Job: join a robot's forearm tube to the gear wheel that rolls it, and run in the rear bearing. Distances run back from the tube's rear face.

- Tube: a bore of 95 mm, 85 mm deep. Its face has twelve tapped M10 holes, for screws of class 12.9, and two locating pins with 10 mm heads, on a 124 mm circle in 14 equal steps with the pins opposite.
- Seal on 90 mm at 344 to 353 mm; taper bearing with a 90 mm bore at 355 to 378 mm.
- Wheel against the end, at 383 mm: eight M12 and two 12 mm dowels on a 70 mm circle, in ten equal steps with the dowels opposite. The wheel's collar fits 4.5 mm over the 90 mm end, centres the wheel there and backs the bearing through a shim.
- Room: 108 mm across, and 154 mm over the last 30 mm before the tube.
- Cables pass through a way of at least 39 mm.
- Torque 2,620 N m; bending at the tube joint up to 12 kN m in an emergency stop.
- 1,500 a year.

Bending decides the body. At 100 mm outside and 50 mm inside, 12 kN m gives 12 × 10⁶ / 92,000 = 130 MPa, which 42CrMo4 carries with a good margin. It is turned from a flanged forging and bored through: the flange would need hollow bar of 150 mm, and that is stocked with a bore of some 80 mm, not 50.

The 50 mm bore passes the cables. It also leaves 4 mm of wall on either side of the M12 threads and dowels in the 90 mm end, so it should not grow.

The front end is ground to 95.1 mm and shrunk into the tube. A flange, 146 mm across and 16 mm thick, takes the twelve M10. They clamp with about 500 kN, so the joint would open at 500 kN × 26 mm = 13 kN m, before the shrunk seat helps. Two reamed holes in the flange set the angle.

The two dowels alone can pass the torque: 2,620 / 0.07 = 37 kN each. Bearing, seal and the wheel's collar share one ground 90 mm seat.

The model, in CadQuery:

```python
"""Spindle, along x. The tube's rear face lies at x = 110, and the brief's distances run from there toward -x."""

import math
import cadquery as cq

LEAD_IN = 0.8
SHRINK = 0.1
PITCH = {3: 0.5, 4: 0.7, 5: 0.8, 6: 1, 8: 1.25, 10: 1.5, 12: 1.75, 16: 2, 20: 1.5, 27: 2}
CLEARANCE = {3: 3.4, 4: 4.5, 5: 5.5, 6: 6.6, 8: 9, 10: 11, 12: 13.5, 16: 17.5}
DIAMOND_SIZES = {"Diamond pin": (10, 10), "Spindle pin": (12, 10), "Tool dowel": (12, 12)}  # shank and head; the spindle's flange is reamed through, and shuts in the wider shank


def ring(r, angles):
    return [(r * math.cos(math.radians(a)), r * math.sin(math.radians(a))) for a in angles]


OUTPUT_WHEEL = (3, 47)
HUB_BEARING = (90, 125, 23)  # 32918
WHEEL_CIRCLE = 35
WHEEL_RING, WHEEL_PINS = ring(WHEEL_CIRCLE, [a for a in range(0, 360, 36) if a % 180]), ring(WHEEL_CIRCLE, (0, 180))
WHEEL_DOWEL = (12, 35)
IN_SPINDLE = 17
ROLL_FLOOR = -270
TUBE_HUB = 110
SPINDLE = (100, 50, 95, 195)  # outside, bore, shrink seat, floor of the tube's bore; the spindle ends 1 mm short of it
SPINDLE_FLANGE = (146, 16)
SPINDLE_RING = ring(62, [360 * k / 14 for k in range(14)])
SPINDLE_BOLTS, SPINDLE_PINS = SPINDLE_RING[1:7] + SPINDLE_RING[8:], SPINDLE_RING[::7]
ROLL_WHEEL_BOLTS = (12, 40, 24)  # thread, length, grip


def cutter(profile):
    """A drill from (radius, depth), closed along its axis."""
    return cq.Workplane("XZ").polyline(profile).close().revolve(360, (0, 0), (0, 1)).val()


SPINDLE_REAR, SPINDLE_BACK = ROLL_FLOOR - OUTPUT_WHEEL[0], TUBE_HUB - SPINDLE_FLANGE[1]
SPINDLE_FRONT = SPINDLE[3] - 1
BORE_LEAD = 1.5

bearing_r, body_r, bore_r = HUB_BEARING[0] / 2, SPINDLE[0] / 2, SPINDLE[1] / 2
shoulder_r, flange_r, seat_r = (SPINDLE[0] + 5) / 2, SPINDLE_FLANGE[0] / 2, (SPINDLE[2] + SHRINK) / 2

spindle = (
    cq.Workplane("XY")
    .polyline([
        (SPINDLE_REAR, bearing_r - LEAD_IN),
        (SPINDLE_REAR + LEAD_IN, bearing_r),
        (SPINDLE_REAR + 45, bearing_r),
        (SPINDLE_REAR + 50, body_r),
        (SPINDLE_BACK - 8, body_r),
        (SPINDLE_BACK - 1, shoulder_r),
        (SPINDLE_BACK, shoulder_r),
        (SPINDLE_BACK, flange_r),
        (TUBE_HUB, flange_r),
        (TUBE_HUB, seat_r),
        (SPINDLE_FRONT - LEAD_IN, seat_r),
        (SPINDLE_FRONT, seat_r - LEAD_IN),
        (SPINDLE_FRONT, bore_r + BORE_LEAD),
        (SPINDLE_FRONT - BORE_LEAD, bore_r),
        (SPINDLE_REAR + BORE_LEAD, bore_r),
        (SPINDLE_REAR, bore_r + BORE_LEAD),
    ])
    .close()
    .revolve(360, (0, 0, 0), (1, 0, 0))
)

# Tapped holes and dowel holes in the rear face
m, length, grip = ROLL_WHEEL_BOLTS
thread = math.ceil(length - grip + 1.5 * PITCH[m])
depth = thread + math.ceil(3 * PITCH[m])
core_r = (m - PITCH[m]) / 2
dowel_r = WHEEL_DOWEL[0] / 2

tapped = cutter([(0, 0), (m / 2, 0), (m / 2, thread), (core_r, thread), (core_r, depth), (0, depth + 0.6 * core_r)])
reamed = cutter([(0, 0), (dowel_r, 0), (dowel_r, IN_SPINDLE), (0, IN_SPINDLE + 0.6 * dowel_r)])

rear = cq.Workplane("YZ", origin=(SPINDLE_REAR, 0, 0))
spindle = spindle.copyWorkplane(rear).pushPoints(WHEEL_RING).cutEach(lambda loc: tapped.moved(loc), True)
spindle = spindle.copyWorkplane(rear).pushPoints(WHEEL_PINS).cutEach(lambda loc: reamed.moved(loc), True)

# Bolt and pin holes through the flange
back = cq.Workplane("YZ", origin=(SPINDLE_BACK, 0, 0))
spindle = spindle.cut(back.pushPoints(SPINDLE_BOLTS).circle(CLEARANCE[10] / 2).extrude(SPINDLE_FLANGE[1]))
spindle = spindle.cut(back.pushPoints(SPINDLE_PINS).circle(DIAMOND_SIZES["Spindle pin"][1] / 2).extrude(SPINDLE_FLANGE[1]))

result = spindle
```
